On the column head of a palletizing arm, this part encloses two vacuum ejectors; positions are from the middle of its underside, which lies on a steel plate. The plate has M4 threads at (±67, ±82) for four 60 mm pillars that carry a flat lid, and at x = −39 and −17, y = 35 and −87 for the ejectors, which are 44 mm high, 134 mm long over their ears and fed from below through a 44 × 56 mm opening at (−28, −40). Two vacuum tubes leave toward +y in a hose with an M32 fitting at x = −50, 31 mm up, and the exhaust air must escape. The plate ends at x = −84, and the arm's foot begins at x = 83 with a flange 27 mm high; above that its round body, 196 mm across, begins at x = 85 and stands higher than the box. Dusty hall, indoors; 120 a year.

The box only keeps hands and cartons off the ejectors; the pillars carry the lid. Folded 1.9 mm DC01 sheet is enough and needs no tooling of its own.

It is a tray of 162 × 204 mm, which leaves 2 mm to the foot and 3 mm to the plate's edge. Its sides rise 61.9 mm, level with the pillars' tops. They stop 3.8 mm short of each corner, so the four bends don't collide.

The floor repeats the plate's window and has 4.5 mm holes, so the pillars and ejector screws clamp it to the plate without fixings of its own. A 32.5 mm hole in the +y side takes the hose fitting.

Exhaust leaves through five slots of 24 × 4 mm in the side toward the foot. Their lower 8 mm face the foot's flange across only 2 mm, and the 16 mm above face its round body across 4 to 7 mm, so the back pressure on the ejectors has to be tested.

The part in build123d (millimetres):

```python
"""Valve box."""

from build123d import *

CLEAR = {3: 3.4, 4: 4.5, 5: 5.5, 6: 6.6, 8: 9, 10: 11, 12: 13.5}
UP = (Align.CENTER, Align.CENTER, Align.MIN)


def corners(x, y):
    return [(x, y), (-x, y), (-x, -y), (x, -y)]


BOX_L = 162
BOX_W = 204
BOX_PILLAR = 60
BOX_SHEET = 1.9
BOX_POINTS, BOX_H = corners(BOX_L / 2 - 14, BOX_W / 2 - 20), BOX_PILLAR + BOX_SHEET
BOX_GLAND_X = -50
BOX_GLAND_Z = 31
GLAND_HOLE = 32.5
BOX_WINDOW, BOX_WINDOW_AT = (44, 56), (-28, -40)  # air and plugs come up from the cabinet
VENT_L, VENT_W, VENT_PITCH, VENTS = 24, 4, 12, 5  # the ejectors' exhaust
EJECTOR_PITCH = 122
EJECTOR_POINTS = [(BOX_WINDOW_AT[0] + side * 11, -26) for side in (-1, 1)]
EJECTOR_SCREWS = [(x, y + end * EJECTOR_PITCH / 2) for x, y in EJECTOR_POINTS for end in (1, -1)]


def tray(length, width, height, sheet, relief):
    """A floor on z = 0 with four sides bent up at a radius of one thickness; each stops relief short of the corner."""
    with BuildPart() as pan:
        Box(length - 4 * sheet, width - 4 * sheet, sheet, align=UP)
        for turn, half, span in ((0, length / 2, width), (90, width / 2, length), (180, length / 2, width), (270, width / 2, length)):
            with BuildSketch(Plane.XZ.rotated((0, 0, turn))):
                with BuildLine():
                    Polyline((half - 2 * sheet, sheet), (half - 2 * sheet, 0))
                    Polyline((half, 2 * sheet), (half, height), (half - sheet, height), (half - sheet, 2 * sheet))
                    CenterArc((half - 2 * sheet, 2 * sheet), sheet, -90, 90)
                    CenterArc((half - 2 * sheet, 2 * sheet), 2 * sheet, -90, 90)
                make_face()
            extrude(amount=span / 2 - relief, both=True)
    return pan.part


def box_cutouts():
    with BuildSketch() as cutouts:
        with Locations(BOX_WINDOW_AT):
            RectangleRounded(*BOX_WINDOW, 7)
        with Locations(*BOX_POINTS, *EJECTOR_SCREWS):
            Circle(CLEAR[4] / 2)
    return cutouts.sketch


with BuildPart() as box:
    add(tray(BOX_L, BOX_W, BOX_H, BOX_SHEET, 2 * BOX_SHEET))
    extrude(box_cutouts(), amount=BOX_SHEET, mode=Mode.SUBTRACT)
    with BuildSketch(Plane.XZ.offset(-BOX_W / 2)), Locations((BOX_GLAND_X, BOX_GLAND_Z)):
        Circle(GLAND_HOLE / 2)
    extrude(amount=BOX_SHEET, mode=Mode.SUBTRACT)
    with BuildSketch(Plane.YZ.offset(BOX_L / 2)), Locations((0, BOX_GLAND_Z)), GridLocations(VENT_PITCH, 0, VENTS, 1):
        SlotOverall(VENT_L, VENT_W, rotation=90)
    extrude(amount=-BOX_SHEET, mode=Mode.SUBTRACT)

result = box.part
```
